A 4.5 mm cotton-braided flex is drawn in and out of a lamp's steel tube and must not chafe on the sheet edge, whatever way it is pulled, with up to 50 N. The tube is 53 mm outside and 51.8 mm inside, with a round-ended slot of 70.5 × 12.5 mm along it; the flex has to wander along nearly the whole slot to fill the reel, whose last layer comes out to 23.75 mm from the tube's axis. The part goes in from outside by hand without tools, may stand out to 35 mm from the axis, and is needed 10,000 times a year.

The slot needs a smooth lining that holds itself in. PA6 is kind to the braid and springy enough to snap in, and an injection mould suits the shape.

The opening is 66 × 8 mm, so the flex has 1.75 mm on each side and can run along the reel. Both edges of the opening have a 1.5 mm radius. The inner face stops 24 mm from the axis, 0.25 mm outside the last layer of flex.

Outside, a flange laps the sheet by 2.5 mm all round and is curved to the tube. It stands out to only 28 mm, with a rounded rim. Inside, six barbs, three along each long side, catch 0.5 mm behind the sheet. Each is 8 mm long. Small windows through the flange above the barbs let the mould form their backs, so the tool needs no side slides.

The model, in CadQuery:

```python
"""Flex guide. Lines the feed slot with round edges; the flex runs to and fro along it and fills the reel. The body's axis is x."""

from math import sqrt
import cadquery as cq

SHEET = 0.6
BODY_D = 53
SLOT_L = 31
SLOT_W = 12.5
SLOT_ZS = (29, 68.5)
GUIDE_RS, GUIDE_W, GUIDE_LAP, GUIDE_PLAY, GUIDE_EDGE = (24, 28), 8, 2.5, 0.2, 1.5  # GUIDE_W: the opening
BARB, BARB_L, BARB_PITCH, BARB_WINDOW = 0.5, 8, 18, 1
DRAFT = 2
FEED_L = SLOT_ZS[1] - SLOT_ZS[0] + SLOT_L
BORE_R = BODY_D / 2 - SHEET
BARB_Y, BARB_Z = (SLOT_W - GUIDE_PLAY) / 2, sqrt(BORE_R ** 2 - (SLOT_W / 2 + BARB) ** 2)
BARBS = [
    cq.Location((0, 0, 0), (0, 0, 1), a) * cq.Location((k * BARB_PITCH, BARB_Y, BARB_Z))
    for a in (0, 180)
    for k in (-1, 0, 1)
]


def barb_windows():
    """Through them the mould reaches the barbs' backs."""
    return (
        cq.Workplane("XY")
        .pushPoints(BARBS)
        .box(BARB_L, BARB_WINDOW, GUIDE_RS[1] - BARB_Z, centered=(True, False, False))
    )


low, high = GUIDE_RS
guide = (
    cq.Workplane("XY", origin=(0, 0, low))
    .slot2D(FEED_L + 2 * GUIDE_LAP, SLOT_W + 2 * GUIDE_LAP)
    .extrude(high - low, taper=DRAFT)
    .faces(">Z")
    .edges()
    .fillet(1)
    .cut(cq.Workplane("YZ").circle(BODY_D / 2).extrude(FEED_L, both=True))
    .union(
        cq.Workplane("XY", origin=(0, 0, low))
        .slot2D(FEED_L - GUIDE_PLAY, SLOT_W - GUIDE_PLAY)
        .extrude(high - low)
    )
    .cut(cq.Workplane("XY").slot2D(FEED_L - SLOT_W + GUIDE_W, GUIDE_W).extrude(high))
)
ends = guide.faces("|Z").vals()
guide = guide.newObject([edge for face in ends for edge in face.innerWires()[0].Edges()]).fillet(GUIDE_EDGE)

tip = BARB + GUIDE_PLAY / 2
barb = (
    cq.Workplane("YZ")
    .polyline([(0, 0), (0, low - BARB_Z), (tip, -0.2), (tip, 0)])
    .close()
    .extrude(BARB_L / 2, both=True)
)
barbs = cq.Workplane("XY").pushPoints(BARBS).eachpoint(lambda place: barb.val().moved(place))

result = guide.union(barbs).cut(barb_windows())
```
